- Holder for the carbide tip that touches or scribes the work on a height gauge.
- Datum: the seat above the shank, and the middle of the gauge's upright bar.
- The shank is 12 mm high and 10 mm wide, to suit the users' other holders. The seat covers it from 34 to 89.5 mm out.
- A loop, 23 mm long and centred 62.5 mm out, pulls the shank up. Its floor is 3.5 mm thick and must stay clear of the surface plate when the tip rests on it.
- The tip is 10 mm wide and is brazed on by its upright rear face, 126 mm out. Its underside lies 25 mm below the seat, its top slopes at 30°, and its point is 141 mm out. Only the tip may touch the plate.
- 20 N presses down on the point.
- It is changed often, by oily hands.
- Make 2,000 a year.

The holder has to bring the tip lower than the loop that clamps it. The loop reaches 12 + 3.5 = 15.5 mm below the seat and the tip 25 mm, so the loop clears the plate by 9.5 mm. The shank therefore runs straight out, and a leg 12 mm wide turns down beyond the seat, 107.5 mm from the bar's middle.

The leg's foot runs forward to the brazing face, and its top follows the tip's 30° slope. Its underside stops 24.8 mm below the seat, 0.2 mm higher than the carbide, so only the carbide touches.

The shank is bent most at the loop's outer edge, 67 mm from the point: 20 x 67 / 240 = 5.6 MPa. The 12 x 10 mm section is ample.

I use 420 stainless, hardened because the shank is clamped and slid again and again. It is laser-cut from plate, milled, hardened and ground. The inside corners have a 2.5 mm radius for the cutter.

The model, in build123d:

```python
"""Scriber."""

from math import radians, tan
from build123d import *

DROP = 25
SHANK_H = 12
SHANK_W = 10
POINT_X, TIP_L, BEVEL, TAIL_X, LEG_X = -141, 15, 30, -33, -119.5
HEEL = 0.2  # only the carbide touches the plate
CORNER = 2.5  # inside corners keep the cutter's radius


def bevel_at(x):
    return -DROP + (x - POINT_X) * tan(radians(BEVEL))


SCRIBER_OUTLINE = [
    (TAIL_X, 0, 0), (LEG_X, 0, 0), (LEG_X, bevel_at(LEG_X), CORNER), (POINT_X + TIP_L, bevel_at(POINT_X + TIP_L), 0),
    (POINT_X + TIP_L, HEEL - DROP, 0), (LEG_X + SHANK_H, HEEL - DROP, 0), (LEG_X + SHANK_H, -SHANK_H, CORNER),
    (TAIL_X, -SHANK_H, 0)]


def outline(corners):
    with BuildSketch() as sketch:
        Polygon(*[(x, y) for x, y, _ in corners], align=None)
        for x, y, radius in corners:
            if radius:
                fillet(sketch.vertices().sort_by_distance((x, y, 0))[0], radius)
    return sketch.sketch


with BuildPart() as scriber:
    with BuildSketch(Plane.XZ):
        add(outline(SCRIBER_OUTLINE))
    extrude(amount=SHANK_W / 2, both=True)

result = scriber.part
```
